- Draws about 12 W from the underside of a motor controller board into the air of an open frame.
- Datum: top face of the plate it lies on, at the board's centre; y aft, z up, mm.
- The board's underside is at z = 4. A soft thermal pad, 2 thick, goes between.
- Four nuts, 5.56 across and 1.5 high, stand on the plate at (±8.5, ±8.5). They may locate the part.
- Rubber grommets, 6.4 across, at (±15.25, ±15.25).
- Live solder pads begin at x = ±18, capacitor legs at y = 25.
- The plate ends in a hollow of radius 15 about (0, -32.5). Ahead of it there is open air down to a floor at z = -10.5, between posts whose inner sides are at x = ±10.5, y = -29.
- Ahead of y = -22.5 a coil under the board needs the room above z = 0.
- Moving air in flight. 2,000 a year.

There are only 4 mm under the board, so heat must be gathered there and given off elsewhere. Aluminium 6061-T6 conducts well and mills cleanly; anodising insulates it beside live pads.

The seat is 2 mm thick, which leaves the pad its 2 mm. In plan it is a cross, 33 mm wide and 45 mm long, with hollows 0.5 mm clear of the grommets. Four 5.9 mm holes drop over the nuts and locate it without screws. Their countersinks ease it on.

Six fins hang in the open air ahead of the plate, 1.2 mm thick with 2.5 mm gaps. They are 9 mm high and 23.5 mm long, about 25 cm² in all. They end 1 mm above the floor and 0.65 mm inside the posts. Their tops lie 0.5 mm below the seat's underside, clear of the coil. A solid root follows the plate's hollow at 0.5 mm and joins the fins to the seat.

In still air this area is too small for 12 W, so the board must not run loaded on a bench.

The model, in build123d:

```python
"""Heat sink. The four inner press nuts stand in its holes and locate it."""

import math
from build123d import *

SIDES = (1, -1)
ARM_ANGLES = (135, 225, 45, 315)
FOOT_H = 10
ARM_W, ARM_T = 16, 8
CLAMP_T = 2.5
ARM_SCREW_RADII = (12, 43)
STACK_SQUARE = 30.5  # FPV board pattern, M3
WAIST_R = 15
CROTCH = ARM_W / math.sqrt(2)  # where the flanks of two arms meet
PRESS_NUT_H = 1.5
ARM_Z = FOOT_H
ARM_TOP = ARM_Z + ARM_T
CLAMP_TOP = ARM_TOP + CLAMP_T
GROMMET_D = 6.4
ESC_FLANGES = (2.5, 2.5)
STACK_FOOT = CLAMP_TOP + PRESS_NUT_H
ESC_Z = STACK_FOOT + ESC_FLANGES[0]
THERMAL_PAD_T, SINK_HALF, SINK_REACH, SINK_R, SINK_PLAY, SINK_NUT_HOLE, SINK_LEAD_IN = 2, 16.5, 22.5, 1, 0.5, 5.9, 0.5
SINK_T = ESC_Z - THERMAL_PAD_T - CLAMP_TOP
FINS, FIN_T, FIN_GAP, FIN_H, FIN_DROP, FIN_ROOT_Y, FIN_TIP_Y = 6, 1.2, 2.5, 9, 0.5, -23.5, -47  # they are dropped to clear the coil under the front tab
FIN_PITCH = FIN_T + FIN_GAP


def polar(radius, angle):
    return radius * math.cos(math.radians(angle)), radius * math.sin(math.radians(angle))


def both_sides(half):
    """A closed outline from the points of its left half, nose to tail."""
    return half + [(-x, y) for x, y in reversed(half) if x]


def inner_nuts():
    return [polar(ARM_SCREW_RADII[0], a) for a in ARM_ANGLES]


def round_at(sketch, points, radius):
    """Rounds the corners at these points and at their mirror images."""
    fillet([v for v in sketch.vertices() if any(math.hypot(abs(v.X) - x, v.Y - y) < 1e-3 for x, y in points)], radius)


def sink_plan(front=-SINK_REACH):
    """A cross under the MOSFETs, between the four grommets."""
    clear = GROMMET_D / 2 + SINK_PLAY
    waist = STACK_SQUARE / 2 - clear
    with BuildSketch() as sketch:
        Polygon(*both_sides([(waist, front), (waist, -waist), (SINK_HALF, -waist), (SINK_HALF, waist), (waist, waist), (waist, SINK_REACH)]), align=None)
        round_at(sketch, [(waist, s * waist) for s in SIDES], clear)
        round_at(sketch, [(SINK_HALF, -waist), (SINK_HALF, waist), (waist, SINK_REACH)], SINK_R)
    return sketch.sketch


def fin_plan():
    """The block from which the fins are cut; its back follows the hollow between the clamp plate's front ears."""
    half, hollow = (FINS * FIN_PITCH - FIN_GAP) / 2, -CROTCH - WAIST_R * math.sqrt(2)
    with BuildSketch() as sketch:
        with Locations((0, hollow)):
            Circle(WAIST_R - SINK_PLAY)
            Rectangle(2 * half, 2 * WAIST_R, mode=Mode.INTERSECT)
            Rectangle(2 * half, hollow - FIN_TIP_Y, align=(Align.CENTER, Align.MAX))
        with Locations((0, FIN_TIP_Y)):
            Rectangle(2 * half, WAIST_R, align=(Align.CENTER, Align.MAX), mode=Mode.SUBTRACT)
    return sketch.sketch


plan, fins = sink_plan(), fin_plan()
with BuildPart() as part:
    extrude(fins, FIN_DROP + FIN_H, dir=(0, 0, -1))
    with Locations((0, -SINK_REACH, 0)):
        Box(2 * SINK_HALF, -FIN_TIP_Y, FIN_DROP, align=(Align.CENTER, Align.MAX, Align.MAX), mode=Mode.SUBTRACT)
    with BuildSketch():
        with Locations((0, FIN_TIP_Y)), GridLocations(FIN_PITCH, 1, FINS - 1, 1):
            SlotOverall(2 * (FIN_ROOT_Y - FIN_TIP_Y), FIN_GAP, rotation=90)
    extrude(amount=-FIN_DROP - FIN_H, mode=Mode.SUBTRACT)
    extrude(plan, SINK_T, dir=(0, 0, 1))
    with Locations(*[Pos(x, y) * Rot(180, 0, 0) for x, y in inner_nuts()]):
        CounterSinkHole(SINK_NUT_HOLE / 2, SINK_NUT_HOLE / 2 + SINK_LEAD_IN, counter_sink_angle=90)

result = part.part
```
